- Purpose: frames the tilting face of a ball-shaped camera head and closes the gap round it.
- Coordinates from the head's centre, z up, front at -y, mm.
- Dome: radius 40 outside, 38.1 inside. Its opening is 33.2 wide at z 0, narrows 2.5 degrees a side upward and ends round at y -7.7. A ledge inside, 8 wide, from y -9 to -4.5, reaches in to radius 37.
- Grey shell below z 0: a round notch of radius 17.5 about z 5.5.
- Face: a ball of radius 36.5 that tilts about x from 10 degrees down to 45 up. Lens on its line of sight; lamps, 7 across and centred 13.3 above it, reach 13 to either side. The picture must be whole at 5 degrees down.
- Fitted into the dome first; both then come straight down over the face.
- Visible, touched by paws. One per robot, 50,000 a year.

The lamps ask for a mouth 26 wide, and the opening allows 33 outside, so the ring is a bevel between the two. The mouth's ends are round, though: from about 32 degrees up the upper one creeps over the lamps, and at 45 it hides about two fifths of each, so count on their full light only up to 32. I mould it in ABS, like a shallow dish seen from the front, so the bevel needs no slide.

Its back lies at radius 37.1, 0.6 clear of the moving face, and its front meets the 40 mm ball at the lower end. Further up, the dome's opening cuts the bevel off before it gets there, and the rim lies up to about 1 mm below the dome's surface. The mouth reaches from 12 degrees below level to 74 above. With the face 5 degrees down its edge is 4.6 mm under the lens axis, which I expect to leave the picture whole; at the full 10 degrees it is 1.3 mm under and hides the picture's foot, which I accept for a smaller mouth.

Flanges at the sides, 0.95 thick, reach 2 mm or more behind the dome's edge and take the glue. The upper end is notched for the ledge. The lower end is cut back to an upright cylinder of radius 36.8, so it passes the face by 0.3 as the dome comes down.

The part in build123d (millimetres):

```python
"""Face bezel. The ring round the face. Its -y points through the middle of its arc."""

import math
from build123d import *

draft = 1
seam = 0.1
peg_play = 0.2
head_r = 40
head_in_r = 38.1
head_floor_y = 25
opening_w, opening_end_y, opening_lean, notch_z = 33.2, -22.6, 2.5, 5.5
bezel_in_r, bezel_ends, bezel_bevel = 37.1, (8.5, 54), ((38.2, 20.5), (40, 25.5))
bezel_flange_x, bezel_flange_to, glue_gap = 18.6, 50, 0.05
bezel_pass_r = 36.8  # its lower end comes down past the face
ledge_w = 8
ledge_y = (-9, -4.5)
bezel_middle = sum(bezel_ends) / 2


def lean(length, angle=draft):
    return abs(length) * math.tan(math.radians(angle))


def polar(r, angle):
    return r * math.cos(math.radians(angle)), r * math.sin(math.radians(angle))


def rod(d, start, way, length, angle=0):
    """A round pin of diameter d at start. It narrows on its way by the angle, or widens if that is negative."""
    plane, end_r = Plane(origin=start, z_dir=way), d / 2 - lean(length, angle)
    return Solid.make_cone(d / 2, end_r, length, plane) if angle else Solid.make_cylinder(d / 2, length, plane)


def block(x, y, z, angle=0):
    """A block between the limits x and y at z[0], whose sides lean in toward z[1]."""
    (x0, x1), (y0, y1), high = sorted(x), sorted(y), abs(z[1] - z[0])
    wide, deep, inset = x1 - x0, y1 - y0, lean(high, angle)
    plane = Plane((x0, y1, z[0]), (1, 0, 0), (0, -1, 0)) if z[1] > z[0] else Plane((x0, y0, z[0]), (1, 0, 0), (0, 1, 0))
    return Solid.make_wedge(wide, high, deep, inset, inset, wide - inset, deep - inset, plane)


def ball(r, centre=(0, 0, 0)):
    return Solid.make_sphere(r, Plane(centre, (0, 0, -1), (1, 0, 0)))


DOWN = (0, 0, -1)
RIGHT = (-1, 0, 0)
BACK = (0, 1, 0)
FRONT = (0, -1, 0)


def dome_opening(inset=0):
    """The face's opening in the dome: a slot that narrows toward the crown."""
    with BuildPart() as opening:
        with BuildSketch():
            with Locations((0, opening_end_y - 15)):
                SlotCenterToCenter(30, opening_w - 2 * inset, rotation=90)
        extrude(amount=head_r + 2, taper=opening_lean)
    return opening.solid()


def shell_notch(inset=0):
    """The round foot of the face's opening, in the grey shell."""
    return rod(2 * math.hypot(opening_w / 2 - inset, notch_z), (0, -head_floor_y - 2, notch_z), FRONT, 20)


def ledge_plan(play=0):
    return block((-ledge_w / 2 - play, ledge_w / 2 + play), (ledge_y[0] - play, ledge_y[1]), (head_r - 6, head_r + 1))


def bezel_section():
    """The bezel's section on its left side, with the land and bevel of its mouth; drawn wider than it ends up."""
    (land_r, inner), (outer_r, outer), wide = *bezel_bevel, 45
    with BuildSketch() as section:
        with BuildLine():
            Polyline(polar(bezel_in_r, inner - 90), polar(land_r, inner - 90), polar(outer_r, outer - 90))
            CenterArc((0, 0), outer_r, outer - 90, wide - outer)
            Line(polar(outer_r, wide - 90), polar(bezel_in_r, wide - 90))
            CenterArc((0, 0), bezel_in_r, inner - 90, wide - inner)
        make_face()
    return section.face()


def bezel_relief(grow=0):
    """The way of the face behind the bezel's lower end, as the dome comes down."""
    return rod(2 * (bezel_pass_r + grow), (0, 0, 0), DOWN, head_r)


with BuildPart() as outline:
    add([dome_opening(seam), shell_notch(seam) & block((-20, 20), (-50, 0), (-20, 0))])
    # Side flanges, which are glued behind the dome
    with BuildSketch():
        Circle(head_in_r - glue_gap)
        with Locations((0, -20)):
            Rectangle(2 * bezel_flange_x, 30, align=(Align.CENTER, Align.MAX), mode=Mode.INTERSECT)
    revolve(axis=Axis((0, 0, 0), RIGHT), revolution_arc=bezel_flange_to)
    add([bezel_relief(), ledge_plan(peg_play) & ball(head_in_r + glue_gap)], mode=Mode.SUBTRACT)
arc = bezel_ends[1] - bezel_ends[0]
start = bezel_section().rotate(Axis.X, arc / 2)
side = Solid.revolve(start, arc, Axis((0, 0, 0), RIGHT))
end = Solid.revolve(start, 180, Axis((0, 0, 0), BACK).located(Rot(arc / 2, 0, 0)))
with BuildPart() as bezel:
    add([side, end, side.rotate(Axis.Y, 180), end.rotate(Axis.Y, 180)])
    add(outline.part.rotate(Axis.X, bezel_middle), mode=Mode.INTERSECT)

result = bezel.part
```
